Lower half of a fan module's board housing; 60,000 a year, V-0. Datum, mm: x centreline, y from module front, z from steel floor's underside.

- Floor top z 0.76. Size 2 screws at x ±13.7, y 48.9 rise through it; heads to z 0.95.
- Board 1.6 thick, underside z 3.4; must float ±0.5 in x, ±0.2 in y, ±0.25 in z. Wings to x ±17.05, y 40.6–44.9; tabs to x ±8.1, y 51–53.5.
- Mating pushes the board forward with 30 N.
- Pointed 2 mm pins at x ±10.5, z 4.2 enter from behind, 0.6 off, ending at y 51.1.
- Socket, 14.3 wide, from y 56.6; card's tongue to stay free behind y 53.3.
- Cover: roof underside z 8.1 (7.55 at rear), skirts inside x ±18.95, keys at y 43, windows 3.2 x 2.1 at x ±9.1, y 49.6, catch ledges z 7.9. Its trough needs x ±9.5 open to y 38.8.
- Lead sleeve, 2 mm, at x 14, y 37.2.

The board must float, yet pass 30 N into the housing. Ledges under its wings and tabs leave 0.25 below it, and ribs 1.15 thick stand 0.2 before and behind each wing. A rib takes 15 N at up to 1.6 from the side wall, about 34 MPa. PC-ABS V0 yields near 55 and springs well enough for hooks.

The pins arrive up to 0.6 off, so each funnel opens 3.1 wide and 4.9 high and narrows over 3.4 to a 2.3 bore. One slide in the injection mould forms both. Between their blocks a 16 wide gap clears the socket.

Two hooks, 6.2 tall to the barb and 1.05 thick, spring back about 0.5 to enter the cover's windows: 1.5 x 1.05 x 0.5 / 6.2² = 2% strain, once. The floor is open in front of each, so the mould can reach under the barb.

The screw holes are countersunk from below to clear the heads. A fork with a 1.7 gap grips the sleeve.

The part in CadQuery (millimetres):

```python
"""Base."""

import math
import cadquery as cq

T = 0.76
WIDTH = 41
LENGTH = 63.5
WALL = 1.05
DRAFT = 0.6
FRONT_Y, WING_Y, SEAM_Y, SHOULDER_Y, NOSE_Y, REAR_Y = 31.4, 35.8, 45.5, 48.1, 55.4, 63.9
COVER_X = 20.1
NOSE_X = 13.6
COVER_Z = 9.15
REAR_Z = 8.6
HEADS_X = (12.9, 15.8)
HEADS_Y = 33.7
HOOK_X, HOOK_Y, WINDOW, HOOK_W, HOOK_Z = 9.1, 49.6, (3.2, 2.1), 2.8, 8.9
BARB = 0.5
BARB_Z = 8
HOOK_TOP = 0.6
HOOK_OPENING = (3.8, 1.7)
KEY_Y, KEY, KEY_PLAY = 43, (1.2, 1.5), 0.12
CATCH_Y = HOOK_Y - WINDOW[1] / 2 + BARB + 0.05  # a hook's front, just behind the cover's ledge
ROOT_Y = CATCH_Y + 0.07
BASE_X, BASE_INSET, BASE_WALL, FOOT_AT, FOOT_D = 18.7, 0.6, 1.15, (17.4, 50.2), 2.4
BASE_NOTCH, FORK_AT, FORK_GAP, FORK_H = (9.5, 38.8), (14, 37.2), 1.7, 2.4  # room for the scoop; a fork that grips the sleeve of the leads
HOUSING_SCREWS = [(-13.7, 48.9), (13.7, 48.9)]  # from below; they clamp the base between the floor and the cover's bosses
BASE_HOLE = 2.2
BASE_SINK = 3
BOARD_T = 1.6
BOARD_Z = 3.4
LIFT = 0.25
END_PLAY = 0.2
WING = (40.6, 44.9)
TONGUE_Y = LENGTH
TONGUE_L = 10
STEM_Y = TONGUE_Y - TONGUE_L
POCKET_Y = STEM_Y - END_PLAY  # base and cover leave the whole tongue free, also when mating has pushed it back
LEDGES = [(15.3, 15.3 + WALL, WING[0] - 0.5, WING[1] + 0.5), (6.6, 8, POCKET_Y - WALL, POCKET_Y)]  # the base's ribs under the board, and the cover's over it
CARD_Z = BOARD_Z + BOARD_T / 2
SLOT_FLOOR = BOARD_Z - LIFT
FUNNEL_X, FUNNEL, FUNNEL_DEPTH, FUNNEL_BORE, BLOCK_X, BLOCK_Y = 10.5, (3.1, 4.9), 3.4, 2.3, 8, 58.5


def slope(degrees):
    return math.tan(math.radians(degrees))


def mirrored(points):
    """A whole outline from its right half."""
    return points + [(-x, y) for x, y in reversed(points)]


def between(x0, x1, y0, y1):
    (x0, x1), (y0, y1) = sorted((x0, x1)), sorted((y0, y1))
    return [(x0, y0), (x1, y0), (x1, y1), (x0, y1)]


def under_roof(drop):
    """All that lies more than drop below the cover's top, which falls behind the seam."""
    far, fall = 90, (COVER_Z - REAR_Z) / (REAR_Y - SEAM_Y)
    return (
        cq.Workplane("YZ")
        .polyline([(0, -20), (far, -20), (far, COVER_Z - fall * (far - SEAM_Y) - drop), (SEAM_Y, COVER_Z - drop), (0, COVER_Z - drop)])
        .close()
        .extrude(WIDTH, both=True)
    )


def key(play):
    """A key of the cover, which sets it along the base's wall."""
    length, depth = KEY
    return (
        cq.Workplane("YZ", origin=(BASE_X - BASE_WALL - 2 * play, KEY_Y, COVER_Z - WALL))
        .polyline(mirrored([(length / 2 - 0.15, -depth - 2 * play), (length / 2 + play, -depth + 0.4), (length / 2 + play, WALL / 2)]))
        .close()
        .extrude(BASE_WALL + WALL / 2)
    )


def base_outline(inset, front):
    """The right edge of the base, front to rear; its shoulder runs parallel to the cover's."""
    rise = (NOSE_Y - SHOULDER_Y) / (COVER_X - NOSE_X)
    side, nose = min(BASE_X, BASE_X + BASE_INSET - inset), NOSE_X - inset
    shoulder = NOSE_Y - inset * (math.hypot(1, rise) - rise)
    return [(side, front), (side, shoulder - rise * (side - nose)), (nose, shoulder), (nose, REAR_Y)]


def funnels():
    return (
        cq.Workplane("XZ", origin=(FUNNEL_X, REAR_Y, CARD_Z))
        .rect(*FUNNEL)
        .workplane(offset=FUNNEL_DEPTH)
        .rect(FUNNEL_BORE + 0.04, FUNNEL_BORE + 0.04)
        .workplane(offset=REAR_Y - FUNNEL_DEPTH - BLOCK_Y)
        .rect(FUNNEL_BORE, FUNNEL_BORE)
        .loft(ruled=True)
        .mirror("YZ", union=True)
    )


def hook():
    """Its head is bevelled behind, to pass the window while the arm is sprung."""
    floor, tip = T + WALL, CATCH_Y - BARB
    sides = (
        cq.Workplane("XZ")
        .polyline(mirrored([(HOOK_W / 2 + HOOK_Z * slope(DRAFT), 0), (HOOK_W / 2, HOOK_Z)]))
        .close()
        .extrude(-REAR_Y)
    )
    return (
        cq.Workplane("YZ")
        .polyline([(ROOT_Y, floor), (ROOT_Y + WALL + 0.4, floor), (ROOT_Y + WALL, floor + 0.5), (CATCH_Y + 1, BARB_Z),
                   (CATCH_Y + HOOK_TOP, HOOK_Z), (CATCH_Y, HOOK_Z), (tip, BARB_Z + 0.25), (tip, BARB_Z), (CATCH_Y, BARB_Z)])
        .close()
        .extrude(HOOK_W, both=True)
        .intersect(sides)
    )


floor_z = T + WALL
floor = cq.Plane.XY(origin=(0, 0, floor_z))
outer, inner = base_outline(BASE_INSET, WING_Y), base_outline(BASE_INSET + BASE_WALL, WING_Y)

# side walls and the funnels' blocks, up to the cover
walls = (
    cq.Workplane(floor)
    .polyline([*outer, (BLOCK_X, REAR_Y), (BLOCK_X, BLOCK_Y), (inner[-1][0], BLOCK_Y), *inner[-2::-1]])
    .close()
    .extrude(COVER_Z - floor_z, taper=0.5)
    .intersect(under_roof(WALL))
    .cut(key(KEY_PLAY))
    .mirror("YZ", union=True)
)

# open in front for the scoop, and behind for the switch's socket
plate = (
    cq.Workplane(floor)
    .polyline(mirrored([BASE_NOTCH, (BASE_NOTCH[0], HEADS_Y), (HEADS_X[0], HEADS_Y), (HEADS_X[0], FRONT_Y), *base_outline(0, FRONT_Y),
                        (BLOCK_X, REAR_Y), (BLOCK_X, POCKET_Y)]))
    .close()
    .extrude(-WALL)
)
foot = cq.Workplane(floor).center(*FOOT_AT).circle(FOOT_D / 2).extrude(-WALL)
base = plate.union(foot).union(walls).cut(funnels())

ledges = cq.Workplane(floor)
for ledge in LEDGES:
    ledges = ledges.polyline(between(*ledge)).close()
base = base.union(ledges.extrude(SLOT_FLOOR - floor_z).mirror("YZ", union=True))

# the board's wings slide between these ribs, which take the mating force
ribs = cq.Workplane(floor)
for y, way in zip(WING, (-1, 1)):
    ribs = ribs.polyline(between(LEDGES[0][0], BASE_X - BASE_WALL / 2, y + way * END_PLAY, y + way * (END_PLAY + BASE_WALL))).close()
base = base.union(ribs.extrude(BOARD_Z + BOARD_T - floor_z, taper=0.5).mirror("YZ", union=True))

fork = cq.Workplane(floor).center(*FORK_AT).rarray(FORK_GAP + WALL, 1, 2, 1).rect(WALL, 2).extrude(FORK_H)
base = base.union(fork)

# room for the heads, which reach through the sheet
base = (
    base.faces("<Z")
    .workplane(origin=(0, 0, T))
    .pushPoints([(x, -y) for x, y in HOUSING_SCREWS])  # seen from below, y runs the other way
    .cskHole(BASE_HOLE, BASE_SINK, 90, depth=WALL)
)

for x in (HOOK_X, -HOOK_X):
    base = base.union(hook().translate((x, 0, 0)))

# the barb is moulded through this opening
openings = (
    cq.Workplane("XY")
    .pushPoints([(x, ROOT_Y - HOOK_OPENING[1] / 2) for x in (HOOK_X, -HOOK_X)])
    .rect(*HOOK_OPENING)
    .extrude(floor_z)
)
result = base.cut(openings)
```
